We need the main body shell, floor and two long sides, of a four-wheeled rover for dusty, damp poultry houses; ten a year. Measured from the ground below its centre, the underside lies at 95 mm, the sides' outer faces at ±175 and the ends at ±228. Each side takes two bearing housings (36 mm pilot, three M4 screws on a 50 mm circle) at ±183 lengthways and 127 high, each loaded with up to 690 N. It also takes two motor mounts, each held by two M5 bolts at 63.2 and 102.2 from the middle, 147 high, which slide 3 mm either way. A 2 mm lid rests on the sides: its underside is flat at 263 from −155 to +58 and falls to about 200 at both ends. Two 3 mm inner walls stand at ±135 and must find their places for welding. So must two 3 mm gussets, which join each inner wall to its side at mid-length. A 3 mm end wall is welded in at each end, between the sides and flush with the floor's edge. Battery, motor drivers, converters, the USB hub's bracket and a deck are fixed to the floor.

The shell has to keep dust out and hold eight bearing and motor places true to each other. I bend floor and sides from one blank of 3 mm 5052, so the long lower corners have no seam and need no weld. The inside bend radius is 4 mm. All holes are cut by laser in the flat.

The sides' top edges follow the lid's underside, so they carry it along its whole length. Bearing holes are 36.2 mm, a close fit on the pilots. At 690 N the 3 mm edge sees only 690 / (36 × 3) = 6 MPa.

One slot, 51.5 x 6 mm, serves both bolts of a motor mount: 39 mm between them, 6 mm of travel, the bolt's 5 mm and 1.5 mm of play. Slots in the floor, 0.3 mm larger than the tabs, place the inner walls and gussets without a jig. Holes for pressed-in studs hold the equipment. Three short lugs at the rear edge melt into the end wall's stitch welds.

Welds and a bare lid alone would let dust in: the end walls' seams stay open between the stitches, up to 0.3 mm wide at the sides, as do the slots round the tabs in floor and end walls where no weld covers them, the lid lies bare on the top edges and has open reliefs at its bends, and the rear wall's 64 x 29 mm cut-out for plugs, a spare 3.5 mm hole beside it and a 7 mm hole in the lid's rear slope are open. So once the shell is welded and degreased, I have the seams, slots and spare hole filled with polyurethane sealant, the seams from inside, where no bead gets in the way of the lid's lips.

I ask the lid's designer for a foam strip, 10 mm wide and 3 mm thick, stuck inside the flanges, where it fills the 2 mm gap to each side, and led round the corners to the foam in the lips; for sealant in the reliefs, cured before the lid goes on; and for a stick-on vent membrane over the 7 mm hole, which still lets gas from the battery out. I ask the rear wall's designer for a block of soft foam, 66 x 31 x 10 mm, pressed into the cut-out and slit for its three leads.

The model, in CadQuery:

```python
"""Tub. Floor and both sides, bent from one blank."""

import math
import cadquery as cq

TYRE_D = 254
WHEELBASE = 366
AXLE_Y = WHEELBASE / 2
AXLE_Z = TYRE_D / 2
SIDES = (1, -1)
PLATE, PLATE_R = 3, 4  # 5052 sheet and its inside bend radius
TUB_X, TUB_Y, TUB_Z = 175, 228, 95  # outer faces of sides, ends and floor
INNER_X = 135
TAB_PLAY = 0.3  # what the welds leave open round the tabs is filled with sealant
FLOOR_TAB, FLOOR_TABS = 30, (-160, 0, 160)
WELD_PROUD, STITCHES, STITCH = 1.4, (-143, 0, 143), 44  # at the rear, tabs and lugs stand proud and are melted down into the stitch welds
GUSSET_TAB = (144, 158)
SIDE_SLOT = (57, 108.5, 6)  # from, to, width; its far end lies behind the tyre
PANEL_PLAY = 0.2
SHEET, SHEET_R = 2, 2
LID_PLAY = 1.4
LID_X, LID_Y, LID_TOP = 179, TUB_Y + LID_PLAY + SHEET, 265
LID_REAR, LID_FRONT, LID_KNEE, LID_LIP = -156, 58, 201, 186
PILOT_D = 36
HOUSING_PCD, HOUSING_SCREWS = 50, 3
CLAMP_Z = 20
STRAP_HOLES = [(x, y) for x in (-12, 12) for y in (-61, 61)]
DRIVER_X = 96
DRIVER_HOLES = [(x, y) for x in (-24, 24) for y in (-32, 32)]
CONVERTER_12, CONVERTER_12_AT = (64, 70, 30), (-60, -183)
CONVERTER_5, CONVERTER_5_AT = (44, 34, 20), (5, -183)
EAR = 14
EAR_T = 3
USB_HUB_AT = (77, -172, 134)
HUB_BRACKET_HOLES = [(-22, -41), (22, -41)]
DECK_POSTS = [(x, y) for x in (-112, 112) for y in (-130, 130)]
CLINCH = {3: (4.2, 6.3, 1.5), 4: (5.4, 7.9, 2), 5: (6.4, 8.7, 2), 6: (8.7, 11, 4)}  # shank, body, height
ZENITH = (0, 0, 1)


def around(centre, offsets):
    return [(centre[0] + x, centre[1] + y) for x, y in offsets]


def ring(pcd, count, start=0):
    return [(pcd / 2 * math.cos(a), pcd / 2 * math.sin(a)) for a in (math.radians(start + 360 * k / count) for k in range(count))]


WALL_HOLES = [p for end in SIDES for p in around((end * AXLE_Y, AXLE_Z), ring(HOUSING_PCD, HOUSING_SCREWS, 90))]
DRIVER_STUDS = [p for side in SIDES for p in around((side * DRIVER_X, 0), DRIVER_HOLES)]
NUT_STUDS = [*[(x, y, SHEET) for x, y in STRAP_HOLES + around(USB_HUB_AT, HUB_BRACKET_HOLES)],  # x, y, what the nut clamps
             *[(CONVERTER_12_AT[0] + s * (CONVERTER_12[0] + EAR) / 2, CONVERTER_12_AT[1], EAR_T) for s in SIDES],
             *[(CONVERTER_5_AT[0], CONVERTER_5_AT[1] + s * (CONVERTER_5[0] + EAR) / 2, EAR_T) for s in SIDES]]
FLOOR_STUDS = [p[:2] for p in NUT_STUDS] + DECK_POSTS


def offset_line(points, distance):
    """An open polyline, moved to its right by distance."""
    points = [cq.Vector(p) for p in points]
    normals = [(b - a).normalized().cross(cq.Vector(ZENITH)) for a, b in zip(points, points[1:])]
    pairs = zip([normals[0], *normals], [*normals, normals[-1]])
    return [p + (m + n) * (distance / (1 + m.dot(n))) for p, (m, n) in zip(points, pairs)]


LID_LINE = [(-LID_Y, LID_LIP), (-LID_Y, LID_KNEE), (LID_REAR, LID_TOP), (LID_FRONT, LID_TOP), (LID_Y, LID_KNEE), (LID_Y, LID_LIP)]

inside = (
    cq.Workplane("XY", origin=(0, 0, TUB_Z + PLATE))
    .box(2 * (TUB_X - PLATE), 2 * TUB_Y, LID_TOP - TUB_Z, centered=(True, True, False))
    .edges("|Y and <Z").fillet(PLATE_R)
)
side = (  # the sides carry the lid on their top edges
    cq.Workplane("YZ", origin=(-LID_X, 0, 0))
    .polyline([(-LID_Y + SHEET, 0), *[(p.x, p.y) for p in offset_line(LID_LINE, SHEET)[1:-1]], (LID_Y - SHEET, 0)])
    .close()
    .extrude(2 * LID_X)
    .edges("|X").edges("not <Z").fillet(2 * SHEET_R)
)
tub = (
    cq.Workplane("XY", origin=(0, 0, TUB_Z))
    .box(2 * TUB_X, 2 * TUB_Y, LID_TOP - TUB_Z, centered=(True, True, False))
    .edges("|Y and <Z").fillet(PLATE_R + PLATE)
    .cut(inside)
    .intersect(side)
)

tub = (
    tub.copyWorkplane(cq.Workplane("YZ", origin=(LID_X, 0, 0)))
    .pushPoints([(AXLE_Y, AXLE_Z), (-AXLE_Y, AXLE_Z)])
    .circle((PILOT_D + PANEL_PLAY) / 2)
    .cutBlind(-2 * LID_X)
    .pushPoints(WALL_HOLES)
    .circle(CLINCH[4][0] / 2)
    .cutBlind(-2 * LID_X)
    .pushPoints([(end * (SIDE_SLOT[0] + SIDE_SLOT[1]) / 2, AXLE_Z + CLAMP_Z) for end in SIDES])
    .slot2D(SIDE_SLOT[1] - SIDE_SLOT[0], SIDE_SLOT[2])  # for the motor mount, which shuts it from inside
    .cutBlind(-2 * LID_X)
)

stitches = (
    cq.Workplane("XY", origin=(0, 0, TUB_Z))
    .pushPoints([(x, -TUB_Y) for x in STITCHES])
    .rect(STITCH, 2 * WELD_PROUD)
    .extrude(PLATE)
    .edges("|Z").fillet(1)
)
tub = tub.union(stitches)

tub = (
    tub.copyWorkplane(cq.Workplane("XY", origin=(0, 0, TUB_Z)))
    .pushPoints([(s * INNER_X, y) for s in SIDES for y in FLOOR_TABS])
    .rect(PLATE + TAB_PLAY, FLOOR_TAB + TAB_PLAY)
    .cutBlind(PLATE)
    .pushPoints([(s * sum(GUSSET_TAB) / 2, 0) for s in SIDES])
    .rect(GUSSET_TAB[1] - GUSSET_TAB[0] + TAB_PLAY, PLATE + TAB_PLAY)
    .cutBlind(PLATE)
    .pushPoints(DRIVER_STUDS)
    .circle(3 / 2)
    .cutBlind(PLATE)
    .pushPoints(FLOOR_STUDS)
    .circle(4 / 2)
    .cutBlind(PLATE)
)

result = tub
```
